- Hinge pin in the lifting linkage of a sludge crawler. It is pushed in from outside, and comes out for service.
- It passes two lugs whose outer faces are 34 mm apart, with 16.25 mm holes. The thinner pair is 6 mm thick.
- Between them swings an eye with a bronze bush, 16 mm in bore and 16 mm long, in the middle.
- A locking plate, 4 mm thick with a 16.25 mm hole, lies on the outer lug. It is fixed to the pin's outer end for good, and must stay flat outside.
- Load: 4 kN across the pin from a hydraulic cylinder; slow swinging.
- Water, sewage and grit.
- 240 a year.

The bush fixes the diameter, so what remains is fit, length and strength. The pin is 15.95 mm, 0.05 under the bush, and ground so that the bronze runs on a smooth surface.

The lugs carry it 28 mm apart at their middles, and the bush spreads the load over 16 mm. Bending is 2,000 x (14 - 4) = 20,000 N mm, over a section modulus of 398 mm³: 50 MPa. Plain grade 304 bright bar takes that without hardening, resists sewage and welds readily to the locking plate. The bush sees 4,000 / (16 x 16) = 16 MPa.

Length is 34 + 4 + 1 = 39 mm: flush with the locking plate outside, and 1 mm proud of the inner lug. Both ends have a 1 mm chamfer. Inside it finds the holes; outside it leaves a groove for the weld.

The model, in CadQuery:

```python
"""Short pin."""

import cadquery as cq

PIN_D = 16
PIN_PLAY = 0.05
SHORT_PIN = 39

result = (
    cq.Workplane("XY")
    .workplane(offset=-SHORT_PIN)
    .circle((PIN_D - PIN_PLAY) / 2)
    .extrude(SHORT_PIN)
    .faces("<Z or >Z")
    .edges()
    .chamfer(1)
)
```
